Under each shelf of a delivery robot go two stiffeners; please design one. The shelf is a 1.9 mm aluminium sheet, 436 wide and 673 long, held only at its two short ends. There it turns up with an outside bend radius of 3.8, and its long edges are plain. It carries 200 N, spread out, and shouldn't sag visibly.

Measured from the shelf's middle, the flat underside ends at ±332.8 lengthwise, and the rails that hold the shelf begin at ±337. Crates 120 high stand on the shelf below, in a space of 173, and need some hand room above them. The stiffener is visible and gets touched. Two shelves per robot make 160 pieces a year.

Alone, the sheet would sag about 45 mm: 5 x 200 x 673³ / (384 x 70,000 x 249). It needs depth, but every millimetre comes out of the space below.

I use rectangular tube of 6063-T6, 38.1 x 19.05 with a 1.6 wall, laid flat. It takes 19 mm of the height and leaves 34 mm over a crate. The wide face gives the adhesive 38 mm of contact, and a closed tube has no free edges along its length to catch a hand.

Each rib carries 100 N. With I = 10,400 mm⁴ it sags 0.5 mm, at under 8 MPa.

It is standard tube, sawn to 661 mm and powder coated, with no holes. A hand under the shelf can reach the open ends, and edges left sharp by the saw could cut it, so they are broken by 0.5 mm, inside and out, before coating. At that length both ends lie on the flat sheet, 2 mm short of the bend and 6.5 mm clear of the rails.

The part in build123d (millimetres):

```python
"""Shelf rib."""

from build123d import *

RAIL_T = 7.94
BODY_Y = 433
WALL_DEPTH = 88
WALL_Y = BODY_Y - WALL_DEPTH
SHELF_Y = WALL_Y - RAIL_T - 0.5
CUT = Mode.SUBTRACT
WAYS = {"X": (1, 0, 0), "Y": (0, 1, 0), "Z": (0, 0, 1)}


def across(axis, at=0):
    """The sketch plane square to an axis; its coordinates are the other two, in alphabetical order."""
    return {"X": Plane.YZ.offset(at), "Y": Plane.XZ.offset(-at), "Z": Plane.XY.offset(at)}[axis]


def outline(points):
    """A closed sketch through points; a third value rounds that corner."""
    area = sum(a[0] * b[1] - a[1] * b[0] for a, b in zip(points, [*points[1:], points[0]]))
    with BuildSketch() as sketch:
        Polygon(*[p[:2] for p in points[:: 1 if area > 0 else -1]], align=None)
        for x, y, radius in [p for p in points if len(p) > 2 and p[2]]:
            fillet(sketch.vertices().sort_by_distance((x, y, 0))[0], radius)
    return sketch.sketch


def oblong(u, v, r=0):
    """A rectangle between the limits u and v; a single number stands for minus to plus."""
    (u0, u1), (v0, v1) = [w if isinstance(w, tuple) else (-w, w) for w in (u, v)]
    return outline([(u0, v0, r), (u1, v0, r), (u1, v1, r), (u0, v1, r)])


def prism(shape, axis, start, end, mode=Mode.ADD):
    """Extrudes a sketch or an outline along an axis, from start to end."""
    shape = outline(shape) if isinstance(shape, list) else shape
    return extrude(across(axis, start) * shape, amount=end - start, dir=WAYS[axis], mode=mode)


RIB_SECTION, RIB_Y = (38.1, 19.05, 1.6), SHELF_Y - 6

width, height, wall = RIB_SECTION
with BuildPart() as rib:
    prism(oblong(width / 2, height / 2), "Y", -RIB_Y, RIB_Y)
    prism(oblong(width / 2 - wall, height / 2 - wall), "Y", -RIB_Y, RIB_Y, CUT)
    chamfer(rib.faces().filter_by(Axis.Y).edges(), 0.5)  # breaks the sawn ends' edges, which a hand can reach

result = rib.part
```
